The user's feed handles turn this shaft, which pushes a drill press quill down with 1,000 N and is turned back by a spiral spring. Distances run from the quill's middle plane, positive toward the handles. The quill's rack has module 1.5, and its pitch line is 10.95 mm from the shaft's axis. The housing is bored 25 mm from +46 to -12.2 mm and 14 mm on to -40 mm; the shaft goes in from the handle side. The handle hub has a 16 mm bore from +46.2 mm, with a 5 mm cross pin at +53.2 mm. On the far side a spring strip, 0.7 mm thick, lies between -43.6 and -55.6 mm, and two M12 x 1.5 nuts end at -72.2 mm. Full stroke is 60 mm, ideally within one turn. Oiled by hand; 5,000 a year.

Sixty millimetres within one turn needs a pitch radius above 9.5 mm. Fourteen teeth of module 1.5 give 10.5 mm and 327°. So few teeth would be undercut, so the profile is shifted by 0.3 modules. The tips then measure 24.9 mm and just pass through the 25 mm bore, and pinion and shaft can be one piece.

C45 is turned from both ends and the teeth are hobbed. A neck of 17 mm, below the tooth roots, gives the hob its run-out. Two journals, 24.95 and 13.95 mm, are ground in line on either side of the teeth. The tail journal takes about 580 N of the thrust; where it meets the teeth the bending stress is 580 × 14 / 266 = 31 MPa.

The hub seat is 15.98 mm across, with a 5 mm cross hole. The M12 end is slit 0.75 mm wide, open at the tip, so the spring slides in from outside before the nuts go on.

The part in CadQuery (millimetres):

```python
"""Pinion shaft."""

import math
import cadquery as cq

PLAY = 0.05  # running fit, off the shaft
SLIP = 0.02
EDGE = 0.5
CENTRE_D = 3  # 60 degree centre holes
RELIEF = {8: (6.3, 2.5), 10: (8, 2.5), 12: (9.8, 3), 18: (15.8, 3)}  # diameter, width
MODULE, PRESSURE_ANGLE, BACKLASH = 1.5, 20, 0.12
FEED_BOSS_Y = -46
SPRING_BOSS_Y = 40
FEED_TEETH, FEED_SHIFT, PINION_W = 14, 0.3, 24
FEED_R = MODULE * FEED_TEETH / 2
PINION_NECK_D, PINION_NECK_L, TAIL_NUT, HUB_PIN_D = 17, 14, (12, 1.5), 5
JOURNAL_D, TAIL_D, HUB_SEAT_D, HUB_SEAT_L, TAIL_END = 25, 14, 16, 24, -74
HUB_GAP = 0.2
HUB_PIN = 7
STRIP_SLOT = 0.75
STRIP_Z = 3.5


def tan(angle):
    return math.tan(math.radians(angle))


def polar(r, angle):
    return r * math.cos(math.radians(angle)), r * math.sin(math.radians(angle))


def gear(teeth, r, shift=0.0):
    """Involute teeth on the pitch radius r, one of them on +x."""
    base, tip, root = r * math.cos(math.radians(PRESSURE_ANGLE)), r + (1 + shift) * MODULE, r - (1.25 - shift) * MODULE

    def involute(radius):
        angle = math.acos(min(base / radius, 1))
        return math.tan(angle) - angle

    def half(radius):
        thick = math.pi * r / teeth + 2 * shift * MODULE * tan(PRESSURE_ANGLE) - BACKLASH
        return math.degrees(thick / (2 * r) + involute(r) - involute(radius))

    radii = [base + (tip - base) * (k / 4) ** 1.5 for k in range(5)]
    profile = cq.Workplane("XY").moveTo(*polar(root, -half(base)))
    for at in (360 * k / teeth for k in range(teeth)):
        profile = (
            profile.lineTo(*polar(base, at - half(base)))
            .spline([polar(radius, at - half(radius)) for radius in radii[1:]], includeCurrent=True)
            .threePointArc(polar(tip, at), polar(tip, at + half(tip)))
            .spline([polar(radius, at + half(radius)) for radius in radii[-2::-1]], includeCurrent=True)
            .lineTo(*polar(root, at + half(base)))
            .threePointArc(polar(root, at + 180 / teeth), polar(root, at + 360 / teeth - half(base)))
        )
    return profile.close()


def turned(points):
    """Revolves (radius, z) about z."""
    return cq.Workplane("XZ").polyline(points).close().revolve(360, (0, 0, 0), (0, 1, 0))


def centre_hole(z, way):
    return turned([(0, z), (CENTRE_D / 2, z), (0, z + way * CENTRE_D / 2 / tan(30))])


def relief(d, z):
    """The groove in which a thread runs out under the shoulder at z."""
    floor, width = RELIEF[d]
    return turned([(floor / 2, z - width), (d / 2, z - width), (d / 2, z), (floor / 2, z)])


HUB_Z = HUB_GAP - FEED_BOSS_Y
TAIL_THREAD = -SPRING_BOSS_Y - 1

tail, journal, seat, neck, thread = (TAIL_D - PLAY) / 2, (JOURNAL_D - PLAY) / 2, (HUB_SEAT_D - SLIP) / 2, PINION_NECK_D / 2, TAIL_NUT[0] / 2
shoulder, end, lead_in = PINION_W / 2 + PINION_NECK_L, HUB_Z + HUB_SEAT_L, 2 * EDGE

half_pinion = gear(FEED_TEETH, FEED_R, FEED_SHIFT).extrude(PINION_W / 2)
strip_slot = cq.Workplane("XY", origin=(0, 0, TAIL_END)).box(
    TAIL_D, STRIP_SLOT, -SPRING_BOSS_Y - STRIP_Z - TAIL_END, centered=(True, True, False)
)  # takes the spring's inner end
pin_hole = cq.Workplane("YZ", origin=(-HUB_SEAT_D, 0, HUB_Z + HUB_PIN)).circle(HUB_PIN_D / 2).extrude(2 * HUB_SEAT_D)

shaft = (
    turned([(0, TAIL_END), (thread - lead_in, TAIL_END), (thread, TAIL_END + lead_in), (thread, TAIL_THREAD), (tail, TAIL_THREAD), (tail, 0), (neck, 0), (neck, shoulder),
            (journal, shoulder), (journal, HUB_Z), (seat, HUB_Z), (seat, end - lead_in), (seat - lead_in, end), (0, end)])
    .cut(relief(TAIL_NUT[0], TAIL_THREAD))
    .cut(centre_hole(TAIL_END, 1))
    .cut(centre_hole(end, -1))
    .union(half_pinion)
    .union(half_pinion.mirror("XY"))
    .cut(strip_slot)
    .cut(pin_hole)
)

result = shaft
```
